Below the control drawer at the front of a transfer cart there is an open gap. It should be closed, so that shoes and loose scrap do not get under the frame.

- The gap lies between two uprights whose faces are 988 mm apart. About 2 mm of shims go in at each side.
- The drawer's bottom is 260 mm above the floor, with screw heads 3.3 mm high under it, and slides out over the gap. The cart needs 75 mm of ground clearance.
- Each upright has two M10 bolts, 125 and 215 mm above the floor, 63 mm behind the front face of the neighbouring covers. They run across the cart.
- It should not stand in front of those covers. Their edges are 984 mm apart, and the bolts go in from behind them, with their heads in the uprights.
- It carries nothing and is not a step. Behind it there is free space.
- It must come off for work on the cables. 40 a year.

This is a screen, so one bent sheet will do. I use 3 mm S235, laser cut and folded into a shallow U: a front 984 mm wide and 178 mm high, with an 80 mm flange at each end that lies against the upright. Two bends, no welding and no tooling for 40 pieces.

It stands from 75 to 253 mm above the floor. That keeps the ground clearance and leaves 7 mm under the moving drawer, and 3.7 mm under its screw heads. The bolt holes lie 43 mm behind the front, so the sheet sits 20 mm back from the covers. They are 12 mm for M10 bolts, which allows for the uprights' welding errors.

The upper and lower edges are not folded, so the wide front is springy. A hard kick pushes it in, and it has free space to give way. Bolts and nuts at the ends let it come off, but only after the two neighbouring covers: the bolts are drawn out behind them, and the opening between them is no wider than the sheet.

The part in build123d (millimetres):

```python
"""Kick plate, drawn lying on its front: x runs across the cart, z backward from the front's outer face, and up is -y, from the lower edge at y = 0 (75 above the floor)."""

from build123d import *

END_Y = 2235
CLEARANCE = 75
SHEET = 3
BAY_X = 492
FACE_Y = END_Y - SHEET
BAY_POST_D = 120
BAY_POST_YS = (BAY_POST_D / 2 - FACE_Y, -1710)
KICK_Y, KICK_TOP, KICK_ZS = -2215, 253, (125, 215)


def rod(d, start, end, at=((0, 0),), axis="z", mode=Mode.ADD):
    """Cylinders along an axis; at gives their places on the other two."""
    k = "xyz".index(axis)
    with Locations(*[(*p[:k], (start + end) / 2, *p[k:]) for p in at]):
        Cylinder(d / 2, abs(end - start), rotation=((0, 90, 0), (90, 0, 0), (0, 0, 0))[k], mode=mode)


def hole(d, start, end, at=((0, 0),), axis="z"):
    rod(d, start, end, at, axis, Mode.SUBTRACT)


def outline(corners, plane=Plane.XY):
    """A polygon; a third number rounds that corner."""
    with BuildSketch() as sketch:
        with BuildLine():
            Polyline(*[c[:2] for c in corners], close=True)
        make_face()
        for c in corners:
            if len(c) > 2 and c[2]:
                fillet(sketch.vertices().sort_by_distance(c[:2])[0], c[2])
    face = sketch.sketch.face()
    return plane * (face if face.normal_at().Z > 0 else -face)


def folded(line, t, r, plane=Plane.XY):
    """The section of a bent sheet whose right-hand face follows the line; r is the inner radius."""
    points, near, far = [Vector(*p) for p in line], [], []
    for k, p in enumerate(points):
        a, b = (p - points[k - 1] if k else points[1] - p).normalized(), (points[k + 1] - p if k + 1 < len(points) else p - points[k - 1]).normalized()
        q, turn = p + Vector(-a.Y - b.Y, a.X + b.X) * t / (1 + a.dot(b)), a.cross(b).Z
        radii = (0, 0) if abs(turn) < 1e-6 else (r + t, r) if turn > 0 else (r, r + t)
        near.append((p.X, p.Y, radii[0]))
        far.append((q.X, q.Y, radii[1]))
    return outline(near + far[::-1], plane)


x, hole_y = BAY_X, BAY_POST_YS[0] - KICK_Y
with BuildPart() as plate:
    extrude(folded([(-x, 80), (-x, 0), (x, 0), (x, 80)], SHEET, SHEET, Plane.XZ), KICK_TOP - CLEARANCE)
    hole(12, -x, x, [(CLEARANCE - z, hole_y) for z in KICK_ZS], "x")

result = plate.part
```
